A robot arm carries small aluminium wiring boxes that must keep out dust and water jets. Please design the seal under the lid.

Datum is the box's centre, on its top edge. The seal lies in a rebate of 150 × 110 mm, corner radius 18, 2 mm deep. Inside it the box is open over 140 × 100 mm, corner radius 11. At two ends the rebate's floor is the top of rubber cable entries, level with the metal. They stand in notches 94 mm wide, cut through the 10 mm end walls from the top edge down, so there is no rim outside the seal there. The notches also open the box's inner corners out to (±70, ±47). The lid is a flat 2 mm sheet that comes down onto the box's rim, pulled by four M4 screws at (±72, ±54). Fitters open the boxes now and then. We need 600 a year.

The lid lands on metal, so the rebate's 2 mm depth sets the squeeze, however hard the screws are pulled. A 3 mm sheet is then pressed by a third, enough to close over the small steps between metal and rubber entries.

Closed-cell foam fits: it shuts out water by itself and yields under a thin lid held only at its corners. A solid rubber sheet would need far more force and would bow the lid between the screws.

The outside is 149 × 109 mm, half a millimetre clear of the rebate all round, so it drops in without bunching. The inside follows the box's 140 × 100 mm opening, with its 11 mm corners. That leaves a band 4.5 mm wide on the straights and about 3.5 mm at the corners, where the 18 mm radius keeps it inside the screws. No hole goes through the seal.

With notches 94 mm wide, the box can't be trusted to keep out water at its corners. They cut into the rounded inner corners, and the rubber entries don't fill them there. Beside (±70, ±47) only 0.9 mm of the band would rest on anything, and 0.2 mm if the seal lay half a millimetre off both ways. So the designer of the box and its cable entries is asked to narrow the notches and entries from 94 to 78 mm, and the seal is drawn to suit. That leaves the corners whole and the full band supported, or 2.8 mm of it at the corners if the seal lies that far off. The outermost cable reaches 35.5 mm from an entry's middle, so 3.5 mm of rubber is left beside it.

It is laser-cut from sheet in one piece, without joints.

The model, in build123d:

```python
"""Lid gasket, as cut. Its underside is z = 0, which lies 2 mm below the box's top edge."""

import math
from collections import namedtuple
from build123d import *

X, Y, Z = Vector(1, 0, 0), Vector(0, 1, 0), Vector(0, 0, 1)
PITCH = {3: 0.5, 4: 0.7, 5: 0.8, 6: 1, 8: 1.25, 10: 1.5, 12: 1.75, 16: 2, 20: 2.5, 24: 3}
LEAD = 0.8  # lead-in chamfer of seats and spigots
Holes = namedtuple("Holes", "name points way d depth kind through sink pitch", defaults=("drill", True, None, 0))
Seat = namedtuple("Seat", "name points way size height fit keep spigot", defaults=(0, 0, 0))


def across(way):
    """The two axes that lie in a face which looks along way."""
    return (Y, Z) if abs(way.X) > 0.9 else (X, Z) if abs(way.Y) > 0.9 else (X, Y)


def spots(centre, way, pairs):
    u, v = across(way)
    return [Vector(centre) + u * a + v * b for a, b in pairs]


def corners(a, b):
    return [(a, b), (-a, b), (-a, -b), (a, -b)]


def tapped(name, points, way, m, depth, through=False, pitch=None):
    return Holes(name, points, way, m, depth, "tap", through, None, pitch or PITCH[m])


BOX = (160, 120, 60)
BOX_WALL = 10
BOX_FLOOR = 10
GASKET, GASKET_T, GASKET_Z = (150, 110, 18), 3, BOX[2] - 2  # foam, squeezed by a third when the lid lands on the wall
ENTRY_W = 78  # as asked of the box and its cable entries: wider notches cut into the corners that the seal rests on
ENTRY_Z = 14
BOX_SEATS = [
    Seat("room", [Z * BOX_FLOOR], Z, (BOX[0] - 2 * BOX_WALL, BOX[1] - 2 * BOX_WALL, 11), BOX[2] - BOX_FLOOR),
    Seat("entries", spots(Z * ENTRY_Z, Z, [(s * (BOX[0] - BOX_WALL) / 2, 0) for s in (1, -1)]), Z, (36, ENTRY_W, 11), BOX[2] - ENTRY_Z),
    Seat("gasket rebate", [Z * GASKET_Z], Z, GASKET, BOX[2] - GASKET_Z),
]


def facing(origin, way):
    way = Vector(way)
    square = max(abs(v) for v in way) > 0.999
    return Plane(Vector(origin), across(way)[0] if square else Z if abs(way.Y) > 0.01 else Y, way)


def outline(points, radius=0):
    """A closed outline through (x, y) or (x, y, corner radius)."""
    ends = []
    for k, p in enumerate(points):
        here, r = Vector(*p[:2]), p[2] if len(p) > 2 else radius
        back, on = ((Vector(*points[(k + s) % len(points)][:2]) - here).normalized() for s in (-1, 1))
        half = math.acos(back.dot(on)) / 2
        middle = here + (back + on).normalized() * (r / math.sin(half) - r) if r else None
        ends.append((here + back * (r / math.tan(half)), middle, here + on * (r / math.tan(half))))
    edges = []
    for (start, middle, end), following in zip(ends, ends[1:] + ends[:1]):
        if middle is not None:
            edges.append(Edge.make_three_point_arc(start, middle, end))
        edges.append(Edge.make_line(end, following[0]))
    return Wire(edges)


def oblong(length, width, radius=0):
    return outline(corners(length / 2, width / 2), radius)


def prism(wire, start, end, plane=Plane.XY):
    return Solid.extrude(plane.offset(start) * Face(wire), plane.z_dir * (end - start))


def turned(profile, at=(0, 0, 0), way=Z):
    """A section of (radius, height) or (radius, height, corner radius), revolved."""
    solid = Solid.revolve(Plane.XZ * Face(outline(profile)), 360, Axis.Z)
    return solid.transform_shape(facing(at, way).reverse_transform)


def drilled(groups):
    """What drills, reamers and taps take away."""
    solids = []
    for h in groups:
        r, end = h.d / 2, h.depth + 0.5 * h.through
        section = [(0, 0.5), (h.sink[0] / 2, 0.5), (h.sink[0] / 2, -h.sink[1]), (r, -h.sink[1])] if h.sink else [(0, 0.5), (r, 0.5)]
        section.append((r, -end))
        if h.kind == "tap" and not h.through:
            r, end = (h.d - h.pitch) / 2, end + 2 * h.pitch
            section += [(r, -h.depth), (r, -end)]
        section.append((0, -end - (0 if h.through else 0.6 * r)))
        solids += [turned(section, p, h.way) for p in h.points]
    return solids


def milled(seat):
    """What the cutter takes away at a seat."""
    if isinstance(seat.size, tuple):
        return [prism(oblong(*seat.size), 0, seat.height, facing(p, seat.way)) for p in seat.points]
    r, inner = seat.size / 2, seat.keep / 2
    wall = [(r, seat.fit - LEAD), (r + LEAD, seat.fit), (r + LEAD, seat.height + 0.5)] if seat.fit else [(r, seat.height)]
    inside = [(inner - LEAD - 0.5, seat.height), (inner - LEAD - 0.5, seat.spigot + 0.5), (inner, seat.spigot - LEAD)] if inner else [(0, wall[-1][1])]
    return [turned([(inner, 0), (r, 0), *wall, *inside], p, seat.way) for p in seat.points]


def machined(blank, seats=(), holes=()):
    with BuildPart() as piece:
        add(blank)
        if seats:
            add([solid for seat in seats for solid in milled(seat)], mode=Mode.SUBTRACT)
        if holes:
            add(drilled(holes), mode=Mode.SUBTRACT)
    return piece.part


Flat = namedtuple("Flat", "rim t rounds windows threads", defaults=((), (), ()))


def flat_threads(flat):
    return [tapped(f"M{m} threads", spots(Z * flat.t, Z, places), Z, m, flat.t, True) for m, places in flat.threads]


LID_GASKET = Flat(oblong(GASKET[0] - 1, GASKET[1] - 1, GASKET[2]), GASKET_T, (), [oblong(*BOX_SEATS[0].size)])
flat = LID_GASKET

with BuildPart() as piece:
    with BuildSketch():
        add(Face(flat.rim))
        for d, places in flat.rounds:
            with Locations(*places):
                Circle(d / 2, mode=Mode.SUBTRACT)
        for window in flat.windows:
            add(Face(window), mode=Mode.SUBTRACT)
    extrude(amount=flat.t)

result = machined(piece.part, holes=flat_threads(flat))
```
